Rotating housing of a small outrunner motor that drives a propeller directly. Heights are from the motor's mounting face, on the motor's axis.
- Steel flux ring, outside 27.25, from z = 5 to 13.5, pressed in; it carries the magnets.
- A plastic comb, outside 24.6, is bonded under the crown from z = 13.25 to 15.2.
- Shaft: a press seat of 5.53 from z = 15.2 to 18.2, above a collar 7 across.
- The propeller's hub, 13 across, sits at z = 19 and is clamped by a nut on the shaft.
- Still windings below reach z = 14.5 and need cooling air.
- Up to 38,850 rpm, 0.2 N m at the peak, 16 N of thrust; balanced after assembly.
- Flown outdoors in dust and wet grass. 16,000 a year.

At 38,850 rpm everything must run true, so the bell is turned from 7075-T6 bar, with the ring's seat and the shaft's hole cut in one chucking. The windows are milled afterwards.

The ring's seat is 27.2, which makes the press 0.05 tight, and it ends at a shoulder of 26 bore. The outside is 28.6, so 0.7 mm of wall covers the ring. The press stresses it by at most 71,000 x 0.05 / 27.2 = 130 MPa, well within the alloy's 500.

The crown's underside at z = 15.2 clears the windings by 0.7 mm. The crown rises from 1.8 mm thick near the rim to 3.8 at the propeller's seat, which is 11 across. Nut and collar clamp hub and crown together, so torque passes from crown to hub by friction and does not rest on the shaft's press fit.

Five large and five wedge-shaped windows let air through to the windings and leave ten spokes between them.

CAD program (FreeCAD, mm):

```python
"""Bell."""

import math

import FreeCAD as App
import Part
from FreeCAD import Vector

RING_D = 27.2
RING_Z = 5
RING_H = 8.5
RING_STOP_D = 26  # the bell's shoulder for the flux ring; it leaves room round the comb for its gate's stub
BELL_D, BELL_CEILING, BELL_RIM, PROP_SEAT, SEAT_D = 28.6, 15.2, 17, 19, 11
HEX_WINDOW = [(5.4, 0), (7, 2.6), (10, 3), (12.2, 1.5), (12.2, -1.5), (10, -3), (7, -2.6)]
WEDGE_WINDOW = [(7.6, 0), (11.7, 3.7), (12.3, 0), (11.7, -3.7)]
WINDOWS, WINDOW_R = 5, 0.8
SHAFT_PRESS_D = 5.5


def outline(corners, radius):
    """A face inside the corners (x, y), each rounded to the radius."""
    points = [Vector(x, y, 0) for x, y in corners]
    arcs = []
    for before, corner, after in zip(points[-1:] + points[:-1], points, points[1:] + points[:1]):
        a = (before - corner).normalize()
        b = (after - corner).normalize()
        half = a.getAngle(b) / 2
        reach = radius / math.tan(half)
        middle = (a + b).normalize() * (radius / math.sin(half) - radius)
        arcs.append((corner + a * reach, corner + middle, corner + b * reach))
    edges = []
    for arc, following in zip(arcs, arcs[1:] + arcs[:1]):
        edges.append(Part.Arc(*arc).toShape())
        edges.append(Part.LineSegment(arc[2], following[0]).toShape())
    return Part.Face(Part.Wire(edges))


def turned(profile):
    """A body of revolution about z from its half section (r, z)."""
    points = [Vector(r, 0, z) for r, z in profile]
    face = Part.Face(Part.makePolygon(points + points[:1]))
    return face.revolve(Vector(0, 0, 0), Vector(0, 0, 1), 360)


BELL_OUTSIDE = [(SEAT_D / 2, PROP_SEAT), (SEAT_D / 2 + 0.4, PROP_SEAT - 0.4), (BELL_D / 2 - 1.1, BELL_RIM), (BELL_D / 2, BELL_CEILING), (BELL_D / 2, RING_Z + 0.3), (BELL_D / 2 - 0.3, RING_Z)]
BELL_INSIDE = [(RING_D / 2 + 0.2, RING_Z), (RING_D / 2, RING_Z + 0.2), (RING_D / 2, RING_Z + RING_H), (RING_STOP_D / 2, RING_Z + RING_H), (RING_STOP_D / 2, BELL_CEILING),
               (SHAFT_PRESS_D / 2 + 0.3, BELL_CEILING), (SHAFT_PRESS_D / 2, BELL_CEILING + 0.3), (SHAFT_PRESS_D / 2, PROP_SEAT)]

bell = turned(BELL_OUTSIDE + BELL_INSIDE)
windows = []
for corners, start in ((HEX_WINDOW, 0), (WEDGE_WINDOW, 180 / WINDOWS)):
    window = outline(corners, WINDOW_R).extrude(Vector(0, 0, PROP_SEAT - BELL_CEILING))
    window.translate(Vector(0, 0, BELL_CEILING))
    for i in range(WINDOWS):
        windows.append(window.rotated(Vector(0, 0, 0), Vector(0, 0, 1), start + i * 360 / WINDOWS))
bell = bell.cut(windows)

result = bell
Part.show(result)
```
